- Closes the underside of a tracked carrier below its motors, and carries cables and four bumper switches.
- Datum: x = 0 on the machine's middle, y = 0 at the front bolts, y running back.
- M6 bolts from above: (±190, 0) and (±190, 493) into cross members, (±230, 181) into the side beams. The beams' inner faces stand at x = ±210.
- A battery cradle ends at y = -11 in front.
- A further cross member runs 1.5 mm below the plate, from y = 231 to 271. It takes no bolts, and the nuts of the cable clips must miss it.
- Four M12 limit switches stand upright at x = ±158, y = 84 and 164, each set by two nuts. Bumper rods pass 11 mm below the plate and work them.
- Cables run lengthwise: 16 mm at x = 0, 5 mm at x = -32, 60 and 78. Their clips take M5 screws, 15.5 mm beside the large cable and 11.5 mm beside the small ones.
- Splashed mud and stones from below. Water that gets in from above must run out.
- 100 a year.

A flat sheet does all of this, so the plate is laser cut from 3 mm S235 and powder coated, with no folds and no tool. It is 412 mm wide and 515 mm long, and its front edge stops 1 mm short of the battery cradle.

The middle bolts lie outside that width, over the beams. I don't widen the whole plate for them; one 22 mm wide ear reaches out to each. They split a free length of 493 mm into 181 and 312 mm.

All bolt holes are 7 mm for M6, which allows for scatter in the welded frame. The switches get 12.5 mm holes, so their nuts set the height and the hole only the place. Eight 5.5 mm holes take the cable clips, two for each cable.

Four slots of 50 x 10 mm, two near the front and two near the rear, let water out whichever way the machine stands on a slope.

The model, in CadQuery:

```python
"""Belly plate. Here y = 0 lies 171 mm behind the front bolts, and the underside lies on z = 0."""

import cadquery as cq

SIDES = (1, -1)  # left, right
BOX = 40
BOX_R = 8
BEAM_X = 230
END_MEMBER_Y, MID_MEMBERS_Y = 369, (-175, 80)  # cross members: the end ones stand so far from the bumpers' middle, the middle ones at these y
BELLY_T, BELLY_W, BELLY_SCREW_X, BELLY_SCREW_OFF = 3, 412, 190, 4
BELLY_EAR_Y, BELLY_EAR_W = 10, 22  # its middle bolts stand on the beams, before the gear cases, where a socket reaches them
CLIP_SCREW = {5: 11.5, 8: 12.5, 16: 15.5}
BATTERY_CABLE_D = 16
BELLY_CABLES = {"battery": (0, BATTERY_CABLE_D, -1, (-30, 150)), "front bumper": (60, 5, -1, (50, 150)), "rear bumper": (-32, 5, -1, (50, 150)),
                "key": (78, 5, 1, (-110, 150))}  # x, diameter, side of the screw, y of the clips
CRADLE_REAR = -182
BUMPER_MID = -47
BUMPER_REACH = 634
ROD_X = 158
SWITCH_Y = 594
SWITCH_D = 12
BELLY_SCREWS = [(s * x, y) for x, y in ((BELLY_SCREW_X, MID_MEMBERS_Y[0] + BELLY_SCREW_OFF), (BEAM_X, BELLY_EAR_Y), (BELLY_SCREW_X, BUMPER_MID + END_MEMBER_Y)) for s in SIDES]

front, rear = CRADLE_REAR + 1, BELLY_SCREWS[-1][1] + BOX / 2 - BOX_R
ears = cq.Workplane("XY", origin=(0, BELLY_EAR_Y, 0)).slot2D(2 * BEAM_X + BELLY_EAR_W, BELLY_EAR_W).extrude(BELLY_T)
plate = (
    cq.Workplane("XY", origin=(0, (front + rear) / 2, 0))
    .rect(BELLY_W, rear - front)
    .extrude(BELLY_T)
    .edges("|Z")
    .fillet(8)
    .union(ears)
)
plate = (
    plate.faces(">Z").workplane(origin=(0, 0, 0))
    .pushPoints(BELLY_SCREWS)
    .hole(2 * 3.5)
    .faces(">Z").workplane(origin=(0, 0, 0))
    .pushPoints([(x + side * CLIP_SCREW[d], y) for x, d, side, clips in BELLY_CABLES.values() for y in clips])
    .hole(2 * 2.75)
    .faces(">Z").workplane(origin=(0, BUMPER_MID, 0))
    .rarray(2 * ROD_X, 2 * (BUMPER_REACH - SWITCH_Y), 2, 2)
    .hole(SWITCH_D + 2 * 0.25)
    .faces(">Z").workplane(origin=(0, (front + rear) / 2, 0))
    .rarray(2 * BELLY_SCREW_X - 100, 390, 2, 2)  # drains
    .slot2D(50, 10)
    .cutThruAll()
)

result = plate
```
